This hub carries one outer disc of a track wheel. Let the disc's inner face be zero, positive outward.

The disc is nylon, 22 thick, with a 55 bore and a pocket of 80 diameter, 6 deep, in its inner face. A cap 79 across lies on its outer face and has three 5.5 holes on a 66 circle, which continue through the disc. Its spigot, 54.5 across and bored 47.1 to go over the bearing, reaches 2.5 into the disc's bore. The cap is to be centred by the bearing, which should therefore stick out of the hub a little. The bearing is a double-row type with C3 play, 20 × 47 × 20.6, from 0.5 to 21.1. A fixed part of 26 diameter touches its inner ring from inboard, and the frame's face is at -5.

The track's horns push sideways with up to 1 kN, 112 from the axis. The outer ring turns under load. Expect mud and up to 40 °C. The need is 1,600 a year.

Side thrust tilts the disc with about 110 N m, so the disc needs a broad metal seat. I turn the hub from aluminium 6061-T6 with a flange of 79 × 8. It fills the 6 mm pocket and stands 2 mm out of it, still 3 mm from the frame.

The flange has three M5 threads. The cap's screws pass through cap and disc into them, so the same three screws close the wheel and clamp the nylon between two metal faces.

The sleeve is 54.9 mm outside and nearly 4 mm thick round the bearing. The hub is 21 mm long, which leaves 2.1 mm of the outer ring showing for the cap to centre on. Inboard, a 2.5 mm lip with a 41 mm opening supports the outer ring only.

The seat is bored to 46.967 to 46.992 for a press fit. Heat relaxes it in aluminium, so these limits have to be gauged. That alone doesn't hold every ring: the bearing's outside may be as small as 46.989, which is 0.003 mm loose in the widest seat, and about 0.014 mm loose at 40 °C. As the ring turns under load, it would creep there and wear the seat, so every bearing is pressed in with medium-strength retaining compound, which fills that gap and still lets a worn bearing be pressed out. It is spread thinly on the ring's clean outside, so that the surplus gathers at the hub's mouth, where it is wiped off before it reaches the seals or the cap's seat.

CAD program (build123d, mm):

```python
"""Wheel hub. The cap's screws clamp an outer disc against its flange"""

from build123d import *

TWIN_D = 47
ALLOY_PRESS = 0.025                                         # the thin aluminium sleeve passes half of it at most to the raceway, which C3 play allows
TWIN_SEAT_D = TWIN_D - ALLOY_PRESS                          # the bearing is pressed in with retaining compound, as the loosest pair has no press
TWIN_LIP_D = 41
LEAD = 0.5                                                  # lead-in chamfers
CAP_D = 79
CAP_PCD = 66
CAP_SCREW = 5
SLEEVE_PLAY = 0.1
DISC_BORE = 55
WHEEL_FLANGE, WHEEL_LIP, WHEEL_HUB_L = 8, 2.5, 21
UP = (Align.CENTER, Align.CENTER, Align.MIN)


def rims(builder, *circles):
    """The round edges about z that have the given (diameter, height)."""
    return [e for e in builder.edges().filter_by(GeomType.CIRCLE)
            if any(abs(2 * e.radius - d) < 0.001 and (e.arc_center - Vector(0, 0, z)).length < 0.001 for d, z in circles)]


def blank_hub(flange, disc_bore, length, seat_d, lip_d, lip):
    """The back of its flange is at z = 0."""
    with BuildPart() as hub:
        Cylinder(CAP_D / 2, flange, align=UP)
        Cylinder((disc_bore - SLEEVE_PLAY) / 2, length, align=UP)
        with Locations((0, 0, length)):
            CounterBoreHole(lip_d / 2, seat_d / 2, length - lip)
        chamfer(rims(hub, (disc_bore - SLEEVE_PLAY, length), (seat_d, length), (CAP_D, flange)), LEAD)
    return hub.part


with BuildPart() as hub:
    add(blank_hub(WHEEL_FLANGE, DISC_BORE, WHEEL_HUB_L, TWIN_SEAT_D, TWIN_LIP_D, WHEEL_LIP))
    with PolarLocations(CAP_PCD / 2, 3):
        Hole(CAP_SCREW / 2)

result = hub.part
```
